In the battery circuit of a wall-mounted inverter, 210 A must pass without a break from an M10 bolt, which holds the cable's lug, to an M8 bolt 31.5 mm above it, which holds one end of a strip fuse. Both bolts go into insulators of equal height, and lug and fuse blade lie on the front of the piece. The fuse's body starts 43.4 mm above the M10 bolt and reaches 3 mm behind its blade, so nothing may stand there. The air is warm but dry, and 50,000 are made a year.

A short flat bar is enough, as both insulators are level. At 25 × 4 mm it carries 210 / 100 = 2.1 A/mm². Beside the 11 mm hole only 56 mm² are left, or 3.75 A/mm², but there the lug lies on the bar and shares the current. Between the bolts it loses about 0.24 W (0.0175 × 0.0315 / 100 × 210²).

The bar is 55 mm long. It ends 11 mm above the M8 bolt, which stops it 0.9 mm short of the fuse's body; a longer end would foul that. The holes, 11 and 9 mm, leave the bolts play for the insulators' tolerances.

ETP copper is chosen for conduction. Tin keeps the bolted faces from oxidising in the warm box. The bar is blanked and pierced, then tumbled before plating, so that no burr holds the joints apart.

CAD program (FreeCAD, mm):

```python
"""Fuse bar, seen from the front with y up. Its back lies on the insulators at z = 0; the M10 bolt's axis is at x = -76, y = 126."""

import FreeCAD as App
import Part
from FreeCAD import Vector


def grid(across, up):
    return [(a, b) for b in up for a in across]


CLEAR = {3: 3.4, 4: 4.5, 5: 5.5, 6: 6.6, 8: 9, 10: 11}
BATTERY_GLANDS = [(70, -146), (70, -76)]
PLUS_Y = BATTERY_GLANDS[1][1]
MINUS_Y = BATTERY_GLANDS[0][1]
BAR_W = 25
BAR_T = 4
BAR_END = 11
POLE_Z, POLE_BOLT = 126, 10  # a DIN 46235 lug of 95 mm2 comes straight up from its gland, and an M10 bolt holds it to the bar, in an insulator of its own
BATTERY_POLES = grid((PLUS_Y, MINUS_Y), [POLE_Z])
FUSE_Z = 157.5
FUSE_PITCH = 50.8
INSULATORS = [(PLUS_Y, FUSE_Z), (PLUS_Y, FUSE_Z + FUSE_PITCH), (MINUS_Y, FUSE_Z)]


def panel(span, radius):
    left, right, bottom, top = span
    plate = Part.makeBox(right - left, top - bottom, BAR_T, Vector(left, bottom, 0))
    corners = [e for e in plate.Edges if e.BoundBox.ZLength > BAR_T / 2]
    return plate.makeFillet(radius, corners)


def holes(spots, d):
    return [Part.makeCylinder(d / 2, BAR_T + 2, Vector(x, y, -1)) for x, y in spots]


bar = panel((PLUS_Y - BAR_W / 2, PLUS_Y + BAR_W / 2, POLE_Z - BAR_W / 2, FUSE_Z + BAR_END), 2)
for hole in holes(BATTERY_POLES[:1], CLEAR[POLE_BOLT]) + holes(INSULATORS[:1], CLEAR[8]):
    bar = bar.cut(hole)

result = bar
Part.show(result)
```
